At the elbow of a foundry robot, a 180 mm round opening in an aluminium casting gives access to the joint's screws and must be closed against spray and knocks. The opening lies in the middle of a machined recess, 228 mm across and 3 mm deep, which has six M6 threads on a 204 mm circle, the first at 30° from the arm's length. Fitters take the cover off only to service the joint; it carries no working load, and 1,500 are needed a year. The robot's motors run on 400 V, and the cover is earthed to the casting through its screws.

With no working load, a flat disc does the job, and laser cutting makes it complete in one step. I take 5052 sheet, which resists the wet release agent and matches the aluminium casting, and powder coat it, but for a 12 mm circle masked round each hole on the outer face. There the 10.5 mm heads of the M6 button screws bear on bare metal and earth the cover.

The disc is 224 mm across. That leaves 2 mm all round in the recess for the coating and for hole tolerance, and overlaps the opening by 22 mm. The holes are 6.6 mm, with 6.7 mm of metal left outside them.

At 5 mm thick it stays flat between screws about 100 mm apart and takes a knock without a pressed rim. It stands 2 mm proud of the casting, so its edge can be gripped once the screws are out.

The part in CadQuery (millimetres):

```python
"""Elbow cover."""

import cadquery as cq

CLEAR = {3: 3.4, 4: 4.5, 5: 5.5, 6: 6.6, 8: 9, 10: 11, 12: 13.5, 16: 17.5, 20: 22}  # ISO 273
ELBOW_COVER_D, ELBOW_COVER_T = 224, 5

cover = (
    cq.Workplane("XY")
    .circle(ELBOW_COVER_D / 2)
    .extrude(ELBOW_COVER_T)
    .faces(">Z")
    .workplane()
    .polarArray(204 / 2, 30, 360, 6)
    .hole(CLEAR[6])
)

result = cover
```
